Two like servo motors drive a robot's wrist, each through one pair of spur gears in a shared, greased case. One design of motor gear should serve both. That makes 800 a year.

Datum: the shoulder of the motor shaft.

- Shaft: 24 mm, 50 long, with an 8 × 7 × 40 key (4 deep in the shaft) and an M8 end thread. A 28 mm washer goes under the screw.
- Driven gears: module 2, 20° pressure angle, 44 teeth, 92 mm over the tips, 20 wide, 77 mm from the shaft's axis. One lies 1 to 21 from the shoulder; on the other motor it lies 30 to 50.
- Each motor's shaft also passes the other gear, at the same 77 mm.
- Reduction: 4:3.
- Torque 11 N m steady, 32 peak, at up to 4,000 rpm.
- The motor goes in through a 110 mm bore; the case ends 70 from the shoulder.

A 4:3 reduction against 44 teeth means 33, and 33 + 44 teeth of module 2 give the 77 mm centres.

The two driven gears lie at different depths. I put the teeth at one end of a long hub, so the same gear serves both motors: teeth toward the motor for the near one, turned over for the far one. The teeth are 22 wide and cover the 20 mm gears by 1 each side.

The hub is 40 across. It passes the other gear's tips, 31 from the axis, with 11 to spare, and leaves 4.7 over the keyway. The whole is 51 long on a 50 shaft, so the end screw clamps the gear and doesn't bottom on the shaft.

Peak tooth force is only 32 / 0.033 = 970 N, but the pitch line runs at 14 m/s. So it is turned and hobbed from 16MnCr5, broached, case-hardened, then ground in the bore and honed on the flanks.

The model, in build123d:

```python
"""Wrist pinion."""

import math
from dataclasses import dataclass, replace
from functools import cache
from itertools import accumulate
from build123d import *

X, Y, Z = Vector(1, 0, 0), Vector(0, 1, 0), Vector(0, 0, 1)
ORIGIN = Vector(0, 0, 0)
CUT = Mode.SUBTRACT
PITCH = {4: 0.7, 5: 0.8, 6: 1, 8: 1.25, 10: 1.5, 12: 1.75, 16: 2, 20: 2.5}
TAP_DRILL = {4: 3.3, 5: 4.2, 6: 5, 8: 6.8, 10: 8.5, 12: 10.2, 16: 14, 20: 17.5}
CLEARANCE = {4: 4.5, 5: 5.5, 6: 6.6, 8: 9, 10: 11, 12: 13.5, 16: 17.5, 20: 22}
HEAD = {4: 7, 5: 8.5, 6: 10, 8: 13, 10: 16, 12: 18, 16: 24, 20: 30}
COUNTERBORE = {5: 10, 6: 11, 8: 15, 10: 18, 12: 20, 16: 26, 20: 36}
HEX_KEY = {4: 3, 5: 4, 6: 5, 8: 6, 10: 8, 12: 10, 16: 14, 20: 17}
DRILL_POINT = 0.3  # of the diameter, at 118 degrees
LEAD_IN = 1


def at(way, point=ORIGIN, toward=None):
    """The place at point whose z runs along way, and whose x runs along toward."""
    return Plane(point, x_dir=toward or (Y if abs(way.X) > 0.99 else X - way * way.X), z_dir=way).location


def turned_by(place, way):
    return (Location((0, 0, 0), place.orientation) * Pos(way)).position


def spots(way, centre, pairs):
    return [(at(way, centre) * Pos(u, v)).position for u, v in pairs]


def polar(radius, degrees):
    return radius * math.cos(math.radians(degrees)), radius * math.sin(math.radians(degrees))


def circle(way, centre, diameter, count, start=0):
    return spots(way, centre, [polar(diameter / 2, start + 360 * k / count) for k in range(count)])


@dataclass(frozen=True)
class Holes:
    """Like holes. way points out of the metal. kind: drill, blind, tap or ream. sink: (diameter, depth) of a counterbore; cone: diameter of a countersink;
    fine: the pitch of a fine thread; port: how far the tap drill goes on, into a grease room."""
    way: Vector
    points: list
    d: float
    depth: float
    kind: str = "drill"
    sink: tuple = None
    cone: float = 0
    fine: float = 0
    port: float = 0

    @property
    def pilot(self):
        """Diameter and depth of the drilled hole."""
        if self.kind == "tap":
            return self.d - self.fine if self.fine else TAP_DRILL[self.d], self.port or self.depth + 2 * PITCH[self.d]
        return (self.d - 0.2, self.depth + 2) if self.kind == "ream" else (self.d, self.depth)


@dataclass(frozen=True)
class Bore:
    """A machined round seat. way points out of the metal; below: how far under mouth its lead-in lies (None: it has none)."""
    way: Vector
    mouth: Vector
    d: float
    depth: float
    below: float = 0


@dataclass(frozen=True)
class Slot:
    """A dowel's hole beside another dowel or a pilot: it fits across, and leaves the dowel half the travel each way along."""
    way: Vector
    points: list
    along: Vector
    d: float
    depth: float
    travel: float = 4


@dataclass(frozen=True)
class Screws:
    """A set of screws. points lie where the tapped holes begin; way points to the heads, which bear grip further out."""
    way: Vector
    points: list
    size: int
    length: int
    grip: float
    head: str = "ISO4762"

    def moved(self, place):
        return replace(self, way=turned_by(place, self.way), points=[(place * Pos(p)).position for p in self.points])

    def tapped(self, through=0):
        return Holes(self.way, self.points, self.size, (through or self.length - self.grip) + 2 * PITCH[self.size], "tap")

    def passing(self, sunk=0, start=None):
        top = self.grip + sunk if start is None else start
        return Holes(self.way, [p + self.way * top for p in self.points], CLEARANCE[self.size], top,
                     sink=(COUNTERBORE[self.size], sunk) if sunk else None, cone=2.24 * self.size * (self.head == "ISO10642"))

    def threads(self):
        return [{"male": False, "d": self.size, "pitch": PITCH[self.size], "from": list(p), "to": list(p - self.way * self.tapped().depth)} for p in self.points]

    def fitted(self, *frames):
        return [frame * at(self.way, p + self.way * self.grip) * make_screw(self.head, self.size, self.length) for frame in frames for p in self.points]


@dataclass(frozen=True)
class Round:
    """A turned shape on z from 0: steps of (diameter, length) outside and inside, its edge break, grooves of (diameter, from, width), and the radius at the root of its shoulders."""
    outside: tuple
    inside: tuple = ()
    edge: float = 0.5
    grooves: tuple = ()
    root: float = 0

    @property
    def length(self):
        return sum(length for _, length in self.outside)

    def line(self, inner=False):
        """Radius and z of each corner from z = 0 on, with the open edges chamfered."""
        steps, into, z, line = (self.inside if inner else self.outside), (1 if inner else -1), 0, []
        for k, (d, length) in enumerate(steps):
            rise = [(steps[j][0] - d) / 4 * into if 0 <= j < len(steps) else self.edge * (j < 0 or z + length >= self.length) for j in (k - 1, k + 1)]
            first, last = (min(self.edge, r) if r > 0.1 else 0 for r in rise)
            start, end = (2 * (0 < r <= 0.1) for r in rise)  # a tight seat begins with a short taper
            line += [(d / 2 + into * first, z)] * bool(first) + [(d / 2, z + first + start), (d / 2, z + length - last - end)] + [(d / 2 + into * last, z + length)] * bool(last)
            z += length
        return line

    @property
    def shoulders(self):
        """Radius and z at the root of each shoulder."""
        ends = accumulate(length for _, length in self.outside)
        return [(min(a, b) / 2, z) for (a, _), (b, _), z in zip(self.outside, self.outside[1:], ends) if abs(a - b) > 4 * self.root]


@dataclass(frozen=True)
class Key:
    """DIN 6885: width, height, length, and the depths of the ways in shaft and hub. Form A has round ends, form B square ones."""
    width: float
    height: float
    length: float
    in_shaft: float
    in_hub: float
    form: str = "A"

    @property
    def way_length(self):
        return self.length + self.width * (self.form == "B")


@dataclass(frozen=True)
class Spur:
    """A spur gear whose teeth begin at z = 0, followed by the steps of its hub."""
    module: float
    teeth: int
    width: float
    hub: tuple
    bore: float
    key: Key = None
    backlash: float = 0.12

    @property
    def blank(self):
        steps = ((self.module * (self.teeth + 2), self.width), *self.hub)
        return Round(steps, ((self.bore, sum(length for _, length in steps)),))


@dataclass(frozen=True)
class Servo:
    """A flanged servo motor. Its face is z = 0, its shaft points to -z and its sockets to +x."""
    square: float
    flange: float
    body: float
    cap: float
    pilot: float
    bolt_circle: float
    bolt: int
    shaft: float
    shoulder: float
    reach: float
    end_thread: int
    key: Key
    o_ring: float
    socket: float

    def screws(self, length):
        return Screws(Z, circle(Z, ORIGIN, self.bolt_circle, 4, 45), self.bolt, length, self.flange)

    @property
    def power_socket(self):
        return Vector(self.square / 2 + 20, 0, self.body - 50)

    @property
    def encoder_socket(self):
        return Vector(self.square / 2 + 12, 0, self.body + self.cap / 2)


FLOOR = Location()
KEY_8 = Key(8, 7, 40, 4, 3.3)
SMALL_MOTOR = Servo(130, 14, 255, 45, 110, 145, 8, 24, 22, 72, 8, KEY_8, 116, 23)
WRIST_PINION = Spur(2, 33, 22, ((40, 29),), SMALL_MOTOR.shaft, KEY_8)


def spin(line, place=FLOOR, mode=Mode.ADD, corner=0, only=None):
    """A closed line of (radius, z), revolved about the z of place. corner rounds all its corners, or only some."""
    with BuildSketch(Plane(place * Plane.XZ.location)) as half:
        Polygon(*line, align=None)
        if corner:
            fillet([v for v in half.vertices() if v.X > 0 and any(math.dist((v.X, v.Y), p) < 0.01 for p in only or line)], corner)
    revolve(half.sketch, Axis(place), mode=mode)


def turn(shape, place=FLOOR):
    bore = shape.line(inner=True)
    floor = bore[-1][1] if bore else 0
    spin(shape.line() + ([(0, shape.length), (0, floor)] if floor < shape.length else []) + bore[::-1], place, corner=shape.root, only=shape.shoulders)
    for d, start, width in shape.grooves:
        spin([(d / 2, start), (d, start), (d, start + width), (d / 2, start + width)], place, CUT)


def cutter(line):
    return Solid.revolve(Face(Wire.make_polygon([(r, 0, -depth) for r, depth in line])), 360, Axis.Z)


def machine(*features):
    """Cuts bores, holes and slots."""
    for f in features:
        r = f.d / 2
        if isinstance(f, Slot):
            with BuildSketch(*[Plane(at(f.way, p, f.along)) for p in f.points]) as plan:
                SlotCenterToCenter(f.travel, f.d)
            extrude(plan.sketch, f.depth, dir=-f.way, mode=CUT)
            continue
        if isinstance(f, Bore):
            mouth = [(r, 0)] if f.below is None else [(r + LEAD_IN, 0)] * bool(f.below) + [(r + LEAD_IN, f.below), (r, f.below + LEAD_IN)]
            line, points = [(0, 0), *mouth, (r, f.depth), (0, f.depth)], [f.mouth]
        else:
            (small, deep), points = f.pilot, f.points
            mouth = [(f.sink[0] / 2, 0), (f.sink[0] / 2, f.sink[1]), (r, f.sink[1])] if f.sink else [(f.cone / 2, 0), (r, f.cone / 2 - r)] if f.cone else [(r, 0)]
            line = [(0, 0), *mouth, (r, f.depth)] + [(small / 2, f.depth), (small / 2, deep)] * (deep > f.depth) + [(0, deep + DRILL_POINT * small * (f.kind != "drill"))]
        with Locations(*[at(f.way, p) for p in points]):
            add(cutter(line), mode=CUT)


def hub_keyway(key, bore, length):
    Box(bore / 2 + key.in_hub, key.width, length, align=(Align.MIN, Align.CENTER, Align.MIN), mode=CUT)


def spur_gear(gear, *work):
    pitch_r, pressure = gear.module * gear.teeth / 2, math.radians(20)
    base_r, root_r, over_r = pitch_r * math.cos(pressure), pitch_r - 1.25 * gear.module, pitch_r + 1.2 * gear.module

    def flank(r, side):
        roll = math.acos(min(1, base_r / r))
        half_tooth = (math.pi * gear.module / 2 - gear.backlash) / (2 * pitch_r) + math.tan(pressure) - pressure - math.tan(roll) + roll
        return polar(r, side * (180 / gear.teeth - math.degrees(half_tooth)))

    radii = [root_r + (over_r - root_r) * k / 4 for k in range(5)]
    with BuildPart() as wheel:
        turn(gear.blank)
        with BuildSketch(mode=Mode.PRIVATE) as gap:
            with BuildLine():
                for side in (1, -1):
                    Spline(*[flank(r, side) for r in radii])
                for r in (root_r, over_r):
                    Line(flank(r, 1), flank(r, -1))
            make_face()
        tooth_gap = extrude(gap.sketch, gear.width, dir=Z, mode=Mode.PRIVATE)
        with PolarLocations(0, gear.teeth, 180 / gear.teeth):
            add(tooth_gap, mode=CUT)
        if gear.key:
            hub_keyway(gear.key, gear.bore, gear.blank.length)
        machine(*work)
    return wheel.part


@cache
def make_screw(head, size, length):
    with BuildPart() as screw:
        r, tip = size / 2, [(0, -length), (size / 2 - 0.6, -length), (size / 2, 0.6 - length)]
        if head == "ISO4762":
            top, key = size, HEX_KEY[size]
            spin(tip + [(r, 0), (HEAD[size] / 2, 0), (HEAD[size] / 2, 0.9 * top), (HEAD[size] / 2 - 0.1 * top, top), (0, top)])
        elif head == "ISO7380":
            top, key = 0.55 * size, HEX_KEY[size] - 1
            spin(tip + [(r, 0), (1.75 * r, 0), (1.75 * r, 0.15 * top), (1.4 * r, 0.65 * top), (0.8 * r, top), (0, top)])
        else:
            top, key = 0, HEX_KEY[size] - 1
            spin(tip + [(r, -1.24 * r), (2.24 * r, 0), (0, 0)])
        with BuildSketch(Plane.XY.offset(top)):
            RegularPolygon(key / 2, 6, major_radius=False)
        extrude(amount=-0.4 * size, mode=CUT)
    return screw.part


result = spur_gear(WRIST_PINION)
```
